Job: join two neighbouring round rotor guards of a drone at their edges, splice the stiffening ring inside each, and in two places hold the aircraft's cover.

- Guards: outer radius 210 mm, upright axes 424 mm apart. Datum: midway between them, 15 mm below the guards' edge. x points out of the aircraft.
- Bolts: M3, from guard to guard, one at the datum and two at x = ±7 mm, 9 mm higher. The upper two also hold the rings' ends.
- Cover: one M3 screw from above at x = -41 mm, bearing level with the guards' edge. The cover's skirt lies on one of the two guards at the left and right, and on both at the front, out to radius 211.1 mm, inward of x = -33 mm.
- Load: a 30 N push on either guard.
- The same piece should serve upper and lower edges, left, right and front.
- Indoors; 100 a year.

Between two cylinders that nearly touch, the useful shape is the gap itself. The body fills it from x = -16 to 16 mm. It is 4 mm thick in the middle and 5.2 mm at the ends, so the bolts clamp curved wall on matching curves and can't buckle it. It is 30 mm high, with its top flush with the guards' edge.

Sintered nylon gives these hollow faces without a cutter that would have to reach into them.

For the cover, an arm 10 mm deep runs inward to x = -47 mm, where the gap has widened. A 4 mm hole, 8 mm deep, takes a threaded insert, with about 2.5 mm of nylon on its thin sides. Both flanks are cut back to radius 211.5 mm for the skirt. The front needs both; at the left and right one would do, but with both the piece has no hand. Turned over, it serves the lower edges.

The part in CadQuery (millimetres):

```python
"""Duct link."""

from math import cos, radians, sin
import cadquery as cq

HALF_PITCH = 212  # rotor axis from either centre line
M3_CLEAR = 3.4
DUCT_R = 210
DUCT_H = 158
RIM_H = 10
RIM_DROP = 1
RIM_Z = (DUCT_H - RIM_H) / 2 - RIM_DROP  # screw rows, from mid height
LINK_Z, LINK_H, LINK_HALF, LINK_IN, LINK_ARM, LINK_BOLT = 64, 30, 16, 47, 10, 7
COVER_T = 1.2
CHEEK_R = DUCT_R - 0.1
COVER_SCREW_X = 171


def polar(r, angle):
    return r * cos(radians(angle)), r * sin(radians(angle))


def band(r0, r1, start, end):
    """A sector of a ring."""
    middle = (start + end) / 2
    return (
        cq.Workplane("XY")
        .moveTo(*polar(r0, start))
        .threePointArc(polar(r0, middle), polar(r0, end))
        .lineTo(*polar(r1, end))
        .threePointArc(polar(r1, middle), polar(r1, start))
        .close()
    )


LINK_BOLTS = [(0, 0), (-LINK_BOLT, RIM_Z - LINK_Z), (LINK_BOLT, RIM_Z - LINK_Z)]  # x and z


def make_duct_link():
    """Fills the waist between two ducts and splices their rings; its arm takes a screw of the cover."""
    body = cq.Workplane("XY").box(2 * LINK_HALF, 40, LINK_H)
    arm = (
        cq.Workplane("XY", origin=(-LINK_IN / 2, 0, LINK_H / 2 - LINK_ARM))
        .rect(LINK_IN, 40)
        .extrude(LINK_ARM)
    )
    ducts = (
        cq.Workplane("XY")
        .pushPoints([(0, HALF_PITCH), (0, -HALF_PITCH)])
        .circle(DUCT_R)
        .extrude(LINK_H, both=True)
    )
    cheek = (
        band(DUCT_R - 1, CHEEK_R + COVER_T + 0.4, 255, 262.5)
        .extrude(LINK_H, both=True)
        .translate((0, HALF_PITCH, 0))
    )
    bolts = cq.Workplane("XZ").pushPoints(LINK_BOLTS).circle(M3_CLEAR / 2).extrude(5, both=True)

    link = body.union(arm).cut(ducts)
    link = link.cut(cheek).cut(cheek.mirror("XZ"))  # room for the cover's cheek
    link = link.cut(bolts)
    return (
        link.copyWorkplane(cq.Workplane("XY", origin=(COVER_SCREW_X - HALF_PITCH, 0, LINK_H / 2)))
        .circle(2)
        .cutBlind(-8)
    )


result = make_duct_link()
```
